This cover closes a wrist transmitter and clamps its circuit board.

Datum: centre of the box's rim, Z outward. The box is 56 × 67 mm. Its opening is 50 × 42.6 mm in the middle and narrows to 34.4 mm between corner bosses toward both ends, 61 mm long in all.
- The board, 49.5 × 42 mm, lies flush with the rim on ledges and must not lift. Solder joints and a switch stand up to 3.3 mm above it, within 22 mm of the centre across the box and 19 mm along it. The battery's leads arch up to 2.7 mm above the rim at Y -26.5, between X -15.4 and 1, and must not be pinched.
- Four ST4.2 × 16 screws at (±22, ±27.5), heads 8 × 3.5 mm, need 12 mm in the bosses. No head may stand proud.
- An antenna wire rises at (-13, -13.5). Its tip is an eye 2.8 mm wide, over which the cover is threaded.

At most 12 mm high; worn indoors. Ten a year, from our own workshop.

A flat cover made ten times a year suits a filament printer. In PLA, printed on its outer face, it gets a smooth top and needs supports only in the screw recesses.

It is 8 mm high. The heads sit in recesses 9 mm wide and 4 deep, which leaves 4 mm of plastic under each head and sends 12 mm of screw into the boss.

Inside it is hollowed 5.5 mm deep under a 2.5 mm roof, so a 3.3 mm switch clears. Between the bosses the hollow runs on, 30.8 mm wide, to 28.7 mm from the centre, which leaves 2.8 mm over the battery's leads. Sideways there is no room to spare: the hollow ends at X -15.4, as the outer lead does, and with the lid's 0.3 mm play its edge can touch that lead. The lead is soft and free to give way inward, so it isn't pinched there, but it must be kept off the boss, 1.8 mm further out, as the lid goes on. The hollow is 47.6 mm wide, narrower than the board, so the long rims overlap each board edge by about 1 mm and hold it on its ledges.

Two lips, 1.5 mm thick and deep, drop between the bosses at the ends with 0.3 mm play and locate the lid before the screws go in.

The antenna hole is 3.8 mm, 1 mm over the eye, with a slight countersink on top.

CAD program (build123d, mm):

```python
"""Lid."""

from build123d import *

BOX_W = 56
BOX_L = 67
WALL = 3
BAY_W = 34.4  # between the corner bosses, under the lid
LID_H = 8
LID_TOP, LID_GRIP, LID_LIP = 2.5, 1.2, 1.5  # roof, rim over the board's edges, locating lips
SCREW_IN, RECESS_D, RECESS_DEEP = 6, 9, 4
CLEAR_D = 4.6
PLAY = 0.3
LEAD_IN = 0.4
ANTENNA_AT, ANTENNA_HOLE = (-13, -13.5), 3.8
BOARD_L = 42
ON_BASE = (Align.CENTER, Align.CENTER, Align.MIN)
SCREWS = [(i * (BOX_W / 2 - SCREW_IN), j * (BOX_L / 2 - SCREW_IN)) for j in (1, -1) for i in (-1, 1)]

with BuildPart() as lid:
    Box(BOX_W, BOX_L, LID_H, align=ON_BASE)
    # Hollow over the solder joints and the switch; its long rims hold the board down.
    with BuildSketch():
        Rectangle(BOX_W - 2 * (WALL + LID_GRIP), BOARD_L + 2 * PLAY)
        Rectangle(BAY_W - 2 * (PLAY + LID_LIP), BOX_L - 2 * (WALL + PLAY + LID_LIP))
    extrude(amount=LID_H - LID_TOP, mode=Mode.SUBTRACT)
    with BuildSketch():
        with GridLocations(0, BOX_L - 2 * (WALL + PLAY) - LID_LIP, 1, 2):
            Rectangle(BAY_W - 2 * PLAY, LID_LIP)
    extrude(amount=-LID_LIP)
    chamfer(lid.edges().group_by(Axis.Z)[0], LEAD_IN)
    with Locations([(x, y, LID_H) for x, y in SCREWS]):
        CounterBoreHole(CLEAR_D / 2, RECESS_D / 2, RECESS_DEEP, LID_H)
    with Locations((*ANTENNA_AT, LID_H)):
        CounterSinkHole(ANTENNA_HOLE / 2, ANTENNA_HOLE / 2 + PLAY, LID_H, 60)

result = lid.part
```
